Needed: a holder for a drone's pilot camera, 1,000 a year. The pilot tilts the camera by hand from level to 30 degrees up, and it must stay there.

Datum: the tilt axis, on the aircraft's centre line.
- Camera: 20 mm wide. Each side takes a pivot screw on the axis and a second screw 7.5 mm from it, straight below when level. Shoulders are 3 mm across, 2.5 mm long at the pivots and 2 mm at the others, and seat on the camera.
- A rubber washer, 4.5 mm across and 2 mm thick, under each pivot's head must be squeezed 0.5 mm.
- Four soft dampers, each gripping a 1.5 mm sheet in a 4.7 mm hole. The sheet's underside is 13.1 mm below the axis. Places: 7.1 mm ahead, 17.4 mm either side; 21.6 mm behind, 14.6 mm either side.
- It passes through a 28 mm wide opening in the main plate, which narrows to 11 mm between 15 and 30 mm behind the axis.
- Above it a platform floats on rubber dampers, notched round the camera. Its underside is 3.7 mm above the axis. Behind the pivots the holder stays 2.8 mm below it, for a strap or a nut and for the movement of both.
- Camera and holder together: about 12 g.

Two cheeks 20 mm apart hold the camera and close behind it in a tapered back that follows the plate's opening. A 1.5 mm roof ties them at the rear. Four feet, 1.5 mm thick, reach out to the dampers. Undercuts, thin cheeks and side holes would need a mould with slides, so it is sintered in PA12, flat side down.

The cheeks are 1.7 mm thick, which makes it 23.4 mm wide in the 28 mm opening. At each pivot a 6.5 mm seat is sunk 0.7 mm, leaving 1.0 mm. The 2.5 mm shoulder then leaves 1.5 mm for the 2 mm washer: the 0.5 mm squeeze that holds the tilt by friction.

The lower screws run in arc slots 3.2 mm wide. Their centre line spans 28.6 degrees, and the play round the 3 mm shoulders makes up the rest of the 30. The slot ends are the stops.

The model, in CadQuery:

```python
"""Camera mount. It hangs under the plate on four dampers, and its cheeks hold the camera.
z = 0 is the underside of its feet and y points ahead; the tilt axis lies at y = 84.4, z = 13.1."""

import math
import cadquery as cq

SIDES = (1, -1)
PLATE_TOP, PLATE_T = 33, 3.5
PLATE_Z = PLATE_TOP - PLATE_T
DAMPER_BELLY = 6.8
PLATFORM_Z = PLATE_TOP + DAMPER_BELLY
BALLS = [(s * x, y) for x, y in ((17.4, 91.5), (14.6, 62.8)) for s in SIDES]
BALL_H = 5
FOOT_T = 1.5
BALL_WALL = 0.55
BALL_MOUTH = 3.6
FOOT_HOLE = BALL_MOUTH + 2 * BALL_WALL
MOUNT_Z = PLATE_Z - BALL_H - FOOT_T
CAMERA_W, CHEEK_T = 20, 1.7  # the 20 mm camera bay
SHOULDER_HOLE = 3.2
PIVOT_SHOULDER = 2.5
WASHER_T = 2
WASHER_SQUEEZE, WASHER_SEAT_D = 0.5, 6.5
WASHER_SEAT_T = PIVOT_SHOULDER - WASHER_T + WASHER_SQUEEZE  # what is left of the cheek under a washer
CAMERA_PIVOT, CAMERA_TILT, CAMERA_RANGE, CAMERA_HOLE_PITCH = (0, 84.4, 36.1), 15, 15, 7.5


def rounded(points):
    """A polygon; a third number at a corner is its radius."""
    corners = [p[:2] for p in points]
    sketch = cq.Sketch().polygon(corners + corners[:1])
    for p in points:
        if len(p) > 2:
            corner = cq.selectors.NearestToPointSelector((p[0], p[1], 0))
            sketch = sketch.vertices(corner).fillet(p[2]).reset()
    return sketch


def flipped(points):
    return [(-p[0], *p[1:]) for p in reversed(points)]


def symmetric(points):
    """The polygon of which the points are the right half."""
    return rounded(points + flipped([p for p in points if p[0]]))


def arc_slot(plane, centre, r, start, arc, width):
    def at(radius, angle):
        a = math.radians(angle)
        return (centre[0] + radius * math.cos(a), centre[1] + radius * math.sin(a))

    inner, outer = r - width / 2, r + width / 2
    middle, end = start + arc / 2, start + arc
    return (
        cq.Workplane(plane)
        .moveTo(*at(outer, start))
        .threePointArc(at(outer, middle), at(outer, end))
        .tangentArcPoint(at(inner, end), relative=False)
        .threePointArc(at(inner, middle), at(inner, start))
        .tangentArcPoint(at(outer, start), relative=False)
        .close()
    )


MOUNT_CLEAR = 2.8  # under the platform: room for a strap or a nut, and for both to float
MOUNT_TOP, PIVOT_H = PLATFORM_Z - MOUNT_CLEAR - MOUNT_Z, CAMERA_PIVOT[2] - MOUNT_Z
MOUNT_OUT = CAMERA_W / 2 + CHEEK_T
MOUNT_ROOF, MOUNT_ROOF_END, MOUNT_BACK, MOUNT_FRONT, FOOT_R, PIVOT_BOSS_R = 1.5, 68.4, 55.7, 91.5, 3.8, 3.2
MOUNT_PLAN = [(4.8, MOUNT_BACK, 1.5), (MOUNT_OUT, MOUNT_ROOF_END - 1, 3), (MOUNT_OUT, MOUNT_FRONT + 0.5)]
MOUNT_SIDE = [(MOUNT_BACK - 1, 0), (MOUNT_FRONT, 0), (MOUNT_FRONT, 7, 5), (87.4, MOUNT_TOP), (MOUNT_BACK - 1, MOUNT_TOP)]
FOOT_ROOTS = [(MOUNT_OUT - 1, 87), (7, 64)]


def mount_room():
    """The plan of the camera's room in its mount."""
    return symmetric([(3.6, MOUNT_BACK + 1.8, 1), (CAMERA_W / 2, MOUNT_ROOF_END - 0.6), (CAMERA_W / 2, 100)])


pivot = (CAMERA_PIVOT[1], PIVOT_H)

side = cq.Workplane("YZ").placeSketch(rounded(MOUNT_SIDE)).extrude(MOUNT_OUT + 1, both=True)
boss = cq.Workplane("YZ").center(*pivot).circle(PIVOT_BOSS_R).extrude(MOUNT_OUT + 1, both=True)
mount = (
    cq.Workplane("XY")
    .placeSketch(symmetric(MOUNT_PLAN))
    .extrude(PIVOT_H + PIVOT_BOSS_R + 1)
    .intersect(side.union(boss))
)

feet = cq.Workplane("XY").pushPoints(BALLS).circle(FOOT_R).extrude(FOOT_T)
for (x, ball_y), (root_x, root_y) in zip(BALLS[::2], FOOT_ROOTS):
    points = [(x + 1, ball_y - 3.6), (x - 1, ball_y + 3.2), (root_x, root_y + 4), (root_x, root_y - 4)]
    web = cq.Workplane("XY").polyline(points).close().extrude(FOOT_T)
    feet = feet.union(web).union(web.mirror("YZ"))
feet = feet.cut(cq.Workplane("XY").pushPoints(BALLS).circle(FOOT_HOLE / 2).extrude(FOOT_T))
mount = mount.union(feet)

mount = mount.cut(cq.Workplane("XY").placeSketch(mount_room()).extrude(MOUNT_TOP - MOUNT_ROOF))
mount = mount.cut(
    cq.Workplane("XY", origin=(0, MOUNT_ROOF_END, 0)).box(CAMERA_W, 30, 30, centered=(True, False, False))
)

mount = mount.cut(cq.Workplane("YZ").center(*pivot).circle(SHOULDER_HOLE / 2).extrude(MOUNT_OUT, both=True))
tilt_slot = arc_slot(
    "YZ", pivot, CAMERA_HOLE_PITCH, CAMERA_TILT - CAMERA_RANGE - 89.3, 2 * CAMERA_RANGE - 1.4, SHOULDER_HOLE
)  # its ends stop the tilt
mount = mount.cut(tilt_slot.extrude(MOUNT_OUT, both=True))

for s in SIDES:
    seat = (
        cq.Workplane("YZ", origin=(s * MOUNT_OUT, 0, 0))
        .center(*pivot)
        .circle(WASHER_SEAT_D / 2)
        .extrude(s * (WASHER_SEAT_T - CHEEK_T))
    )
    mount = mount.cut(seat)

result = mount
```
